Design the pin that holds the top of a shock absorber in a robot's track frame.

The frame is two coated steel plates, each 6 mm thick, with their inner faces 68 mm apart and 10 mm reamed holes in line. Between them sits the absorber's eye, with a steel sleeve right through it: 10 mm bore, 16 outside, 67.6 long. The absorber swings a few degrees as the wheel moves.

In a hard landing it pushes on the pin with 6,800 N, in the middle 22 mm of the sleeve. Rollers turn 16 mm outside both plates, so little may stand out there. The fitter puts the pin in from the outer side and must be able to remove it with hand tools. Mud and water reach it. The yearly need is 600.

A headed pin with a clip needs no thread and takes little room on either side. The head is 16 mm across and 4 thick. At the far end an E-clip sits in an 8 mm groove, and the pin stands 5.5 mm out of the plate, so both ends clear the rollers by more than 10 mm.

The shank is 9.95 mm, to turn freely in the reamed holes. In double shear it sees 6,800 / 155 = 44 MPa. Bending is higher, about 107 Nm at the middle, but the absorber's thick sleeve bends with the pin and takes most of it. The pin's share comes to about 166 MPa, which C45 carries.

The groove starts 80.8 mm from the head, for plates that measure 80 over their outer faces. The 0.8 mm allows for their coating. The end is chamfered to find the second plate. The pin is turned from bar, grooved, tumbled and zinc-plated.

The model, in CadQuery:

```python
"""Upper absorber pin."""

import cadquery as cq

RUN = 0.05
PIN_PLAY = 0.8
PLATE_T, PLATE_U = 6, 34
SHOCK_PIN_D, SHOCK_PIN_HEAD = 10, (16, 4)
E_CLIPS = {SHOCK_PIN_D: (8, 16, 1)}  # DIN 6799: groove, outside, thickness


def pin(d, head, grip):
    """A headed pin with an E-clip's groove; z = 0 is under the head."""
    groove, _, clip = E_CLIPS[d]
    near = grip + PIN_PLAY
    shank = (
        cq.Workplane("XY")
        .circle((d - RUN) / 2)
        .extrude(grip + 5.5)
        .faces(">Z").edges().chamfer(1)
    )
    clip_groove = (
        cq.Workplane("XY", origin=(0, 0, near))
        .circle(d)
        .circle(groove / 2)
        .extrude(clip + 0.05)
    )
    return (
        cq.Workplane("XY")
        .circle(head[0] / 2)
        .extrude(-head[1])
        .faces("<Z").edges().chamfer(1.5)
        .union(shank)
        .cut(clip_groove)
    )


result = pin(SHOCK_PIN_D, SHOCK_PIN_HEAD, 2 * (PLATE_U + PLATE_T))
```
